In a racing quadcopter the radio receiver, 16 x 11 mm and 1.5 g, needs a small platform above the circuit boards, 1,500 a year. From the frame's centre, with x pointing aft, two M3 screws at (-15.25, ±15.25) mm carry it between hexagon posts and nuts 5.5 mm across flats. The receiver is centred at x = -10, lies on foam tape, and is secured by a cable tie 2.5 mm wide round receiver and platform. A tilting camera sweeps the space ahead of x = -19.5, its two side plates, at y = ±14 to ±16, end at x = -18.3, a heat sink lies 4 mm below, and the receiver's two aerials leave close by, so the platform mustn't screen them.

The aerials rule out a conducting plate, so the deck is routed from 1.5 mm phenolic laminate. With a 1.5 g load, stiffness isn't in question.

It is a T. The crossbar reaches both screws, is 5.5 mm wide with corners of 2.7 mm radius at its ends, and leaves 1 mm in front of each 3.2 mm hole and 1.3 mm behind it. Its front edge is at x = -17.85, 1.65 mm behind the camera's sweep and 0.45 mm behind the side plates. M3 screws in 3.2 mm holes let the deck shift 0.1 mm, the side plates 0.1 mm on the rails that carry them, and those rails 0.1 mm on the frame, 0.3 mm in all. With 1.3 mm in front of the holes too, the edge would be only 0.15 mm from the side plates, and the two could touch. The posts and nuts, set with a flat to the front, overhang the edge by 0.15 mm and are 0.3 mm from the side plates; being threaded on the screws, they have only 0.2 mm of that play. The stem runs aft to x = -2 under the receiver.

Behind the crossbar the stem is only 11 mm wide, the same as the receiver, and from x = -6.5 it widens to 15 mm. The tie lies in the two notches this makes: it draws tight against deck and receiver alike, and can't slip off the end. The tightest notch corners have a radius of 0.8 mm, which a 1.5 mm cutter can reach.

CAD program (FreeCAD, mm):

```python
"""Receiver deck. On the two front stack screws, behind the camera's swing, with notches for the tie."""

import math

import FreeCAD as App
import Part
from FreeCAD import Vector

PLATE_T = 1.5
STACK_PITCH = 30.5  # standard flight stack square, M3
M3_CLEAR = 3.2
ROTORS = [("front left", -1, -1, -1, 59, 27), ("front right", -1, 1, 1, 72, 3), ("rear right", 1, 1, -1, 11, 36), ("rear left", 1, -1, 1, 20, 24)]
RX_DECK_EAR, RX_DECK_END, RX_DECK_W, RX_TIE_X, RX_NOTCH_W = 2.9, -2, 15, -8.5, 4
RX_DECK_FRONT = -17.85  # 0.45 behind the pod's side plates, as the screw holes give 0.3 of play
RECEIVER_SIZE = (16, 11, 3.6)
QUADRANTS = [(sx, sy) for _, sx, sy, *_ in ROTORS]


def square(half_x, half_y=None):
    """One point in each quadrant, in the order of the rotors."""
    return [(sx * half_x, sy * (half_y or half_x)) for sx, sy in QUADRANTS]


def across_x(corners):
    return [(x, -y, r) for x, y, r in reversed(corners)]


def outline(corners):
    """A polygon from corners (x, y, radius)."""
    points = [Vector(x, y, 0) for x, y, _ in corners]
    arcs = []
    for i, (_, _, r) in enumerate(corners):
        p = points[i]
        to_last = (points[i - 1] - p).normalize()
        to_next = (points(i + 1) if callable(points) else points[(i + 1) % len(points)]) - p
        to_next.normalize()
        half_angle = to_last.getAngle(to_next) / 2
        setback = r / math.tan(half_angle)
        middle = (to_last + to_next).normalize() * (r / math.sin(half_angle) - r)
        arcs.append((p + to_last * setback, p + middle, p + to_next * setback))
    edges = []
    for i, (start, middle, end) in enumerate(arcs):
        edges.append(Part.Arc(start, middle, end).toShape())
        edges.append(Part.LineSegment(end, arcs[(i + 1) % len(arcs)][0]).toShape())
    return Part.Face(Part.Wire(edges))


front, back, tip, side = RX_DECK_FRONT, -STACK_PITCH / 2 + RX_DECK_EAR, STACK_PITCH / 2 + RX_DECK_EAR, RX_DECK_W / 2
notch, floor = RX_TIE_X + RX_NOTCH_W / 2, RECEIVER_SIZE[1] / 2
half = [(front, tip, 2.7), (back, tip, 2.7), (back, floor, 2), (notch, floor, 0.8), (notch, side, 0.8), (RX_DECK_END, side, 2)]
deck = outline(half + across_x(half)).extrude(Vector(0, 0, PLATE_T))
for x, y in square(STACK_PITCH / 2)[:2]:
    deck = deck.cut(Part.makeCylinder(M3_CLEAR / 2, PLATE_T + 2, Vector(x, y, -1)))

result = deck
Part.show(result)
```
